A 10 mm air cylinder needs a piston that joins two rod halves and carries a magnet for position switches. z = 0 is its middle.

1. Rod halves: 4.985 mm spigots enter from both ends, each 4.8 mm long. Their 5.96 mm collars bear at z = +5 and z = -5, each 1.5 mm long. A stud inside pulls them together with 1,000 N.
2. Bumpers, 8.5 mm across, lie at z = +6.5 and -6.5. The lower one rests on a separate ring that fills z = -5 to -6.5.
3. Magnet: a brittle ring, 9.5 x 7 x 3 mm, just above that separate ring. It must not carry the stud's pull.
4. Seals: a piston seal for a 7 mm groove floor, 1.4 mm wide, and a 5 x 1 mm O-ring that stops air along the spigots.
5. Air at up to 0.6 MPa, alternating; 8,000 pistons a year.

The stud's pull runs straight through the piston, so the section between the collars comes first. The hub under the magnet can be only 6.9 mm outside and 5 mm inside. 1,000 N puts 56 MPa on its 17.8 mm², and about 170 MPa on the chamfered seats under the collars. Stainless 303, turned from bar, carries both and hardly disturbs the magnet's field.

One reamed 5 mm bore takes both spigots, so the rod halves line up with each other. The hub is 3.15 mm long for a 3 mm magnet. The collar therefore clamps the hub, and the magnet keeps 0.15 mm of play.

The flange is 9.8 mm across and never touches the cylinder; only the seal does. The seal's groove is 1.8 mm wide and leaves 1 mm of wall over the bore. The O-ring's groove sits further up, where the flange is solid. At the top a recess, 6.3 mm wide and 1.5 mm deep, takes the collar, so that the bumper lies on a flat face.

CAD program (CadQuery, mm):

```python
"""Piston."""

import cadquery as cq

stroke = 20  # the piston's travel
body_length = 67
body_end = body_length / 2
edge_break = 0.3
bore_d = 10  # H9, burnished to Ra 0.4
mouth_depth = 8  # from the body's end down to the seat of the cylinder's cover
cover_seat_x = body_end - mouth_depth
cover_nose = 7.5
cord_groove_depth = 0.8
cord_groove_width = 1.3
bumper_thickness = 1.5
piston_half = cover_seat_x - cover_nose - stroke / 2 - bumper_thickness
piston_d = bore_d - 0.2
piston_groove_d, piston_groove_width, piston_groove_z = 7, 1.8, -0.5
gasket_land = 1.3
magnet_bore = 7
magnet_length = 3
hub_d, hub_length = magnet_bore - 0.1, magnet_length + 0.15
collar_length, collar_recess_d = 1.5, 6.3
spigot_bore = 5
collar_z = piston_half - collar_length
hub_end = -collar_z


def rim(part, radius, z):
    """The round edge of that radius at that height."""
    rounds = part.edges("%CIRCLE")
    return rounds.filter(lambda e: abs(e.radius() - radius) < 1e-4 and abs(e.Center().z - z) < 1e-4)


flange_end = hub_end + hub_length
hub = cq.Workplane("XY", origin=(0, 0, hub_end)).circle(hub_d / 2).extrude(piston_half - hub_end)
piston = (
    cq.Workplane("XY", origin=(0, 0, flange_end))
    .circle(piston_d / 2)
    .extrude(piston_half - flange_end)
    .union(hub)
    .faces(">Z")
    .workplane(origin=(0, 0, piston_half))
    .cboreHole(spigot_bore, collar_recess_d, collar_length)
)

# Seal groove and gasket groove
seal_groove = (
    cq.Workplane("XY", origin=(0, 0, piston_groove_z))
    .circle(piston_d)
    .circle(piston_groove_d / 2)
    .extrude(piston_groove_width)
)
gasket_groove = (
    cq.Workplane("XY", origin=(0, 0, collar_z - gasket_land))
    .circle(spigot_bore / 2 + cord_groove_depth)
    .extrude(-cord_groove_width)
)
piston = piston.cut(seal_groove).cut(gasket_groove)

piston = (
    rim(piston, piston_d / 2, piston_half)
    .add(rim(piston, collar_recess_d / 2, piston_half))
    .chamfer(edge_break)
)
piston = (
    rim(piston, hub_d / 2, hub_end)
    .add(rim(piston, spigot_bore / 2, hub_end))
    .add(rim(piston, spigot_bore / 2, collar_z))
    .chamfer(edge_break / 2)
)

result = piston
```
